Without supply, a lineman opens or closes the breaker from below with a hook stick. He pulls down one of two rings on a two-armed lever at the front.
- The shaft ends in a 10 mm square, 5.8 mm long, with an M8 thread beyond. Behind the square, a shoulder forms the lever's seat.
- The rings are 54 mm outside, of 6 mm wire, with their centres 132 mm left and right of the shaft's axis. The right one closes, the left one opens.
- Each arm carries a tag of 56 x 24 mm with its middle 63 mm from the axis, held by two 2 mm rivets 40 mm apart.
- The lever swings 15 degrees each way and takes 200 N at either ring.
- On the left, 77 mm from the axis, sits a pointer whose screw stands 9.2 mm in front of the seat.
- Outdoors, unpainted, 1,000 a year.

The 200 N pull acts 132 mm from the shaft, which makes 26.4 N m. The lever is a 24 x 6 mm strip set on edge to that pull.

The right arm lies straight in the plane of the seat. The left one steps 28 mm forward close to the hub, so it passes almost 19 mm in front of the pointer's screw. A straight arm would hit it. The pull twists this step most: 200 N x 92 mm / 244 mm³ = 75 MPa in shear.

The drive hole is a 10.1 mm square, which passes the torque by shape and has only 0.1 mm of play. It is broached after bending. The ends are hollowed to the rings' 54 mm outside diameter, so each ring lies snugly for its weld. Four 2.1 mm holes take the tags' rivets.

Stainless 304 needs no paint, which a hook stick would chip. Laser and brake suit 1,000 a year; the bends have a 12 mm inside radius.

The model, in CadQuery:

```python
"""Hand lever. The opening arm steps forward to pass the charge pointer."""

import math

import cadquery as cq

LEVER_W = 24
LEVER_T = 6
SHAFT_FLATS = 10
LEVER_BEND = 12
DRIVE_PLAY = 0.1
HAND_LEVER_L, HAND_JOG, HAND_RING = 132, (20, 32, 28), 54
TAG_X = 63
RIVET_HOLE = 2.1
TAG_RIVETS = (-20, 20)

start, end, forward = HAND_JOG
tip = HAND_LEVER_L - HAND_RING / 2 + 3
mitre = LEVER_T / 2 * math.tan(math.atan2(forward, end - start) / 2)

inner = [(-start + mitre, LEVER_T), (-end - mitre, forward)]
outer = [(-start - mitre, 0), (-end + mitre, forward + LEVER_T)]

lever = (
    cq.Workplane("XZ")
    .polyline([
        (tip, 0), outer[0], inner[1], (-tip, forward),
        (-tip, forward + LEVER_T), outer[1], inner[0], (tip, LEVER_T),
    ])
    .close()
    .extrude(LEVER_W / 2, both=True)
)
for corners, radius in ((inner, LEVER_BEND), (outer, LEVER_BEND + LEVER_T)):
    for x, z in corners:
        lever = lever.edges(cq.selectors.NearestToPointSelector((x, 0, z))).fillet(radius)

holes = (
    cq.Workplane("XY")
    .pushPoints([(s * HAND_LEVER_L, 0) for s in (1, -1)])
    .circle(HAND_RING / 2)
    .pushPoints([(seat + at, 0) for seat in (TAG_X, -TAG_X) for at in TAG_RIVETS])
    .circle(RIVET_HOLE / 2)
    .moveTo(0, 0)
    .rect(SHAFT_FLATS + DRIVE_PLAY, SHAFT_FLATS + DRIVE_PLAY)
    .extrude(100, both=True)
)

result = lever.cut(holes)
```
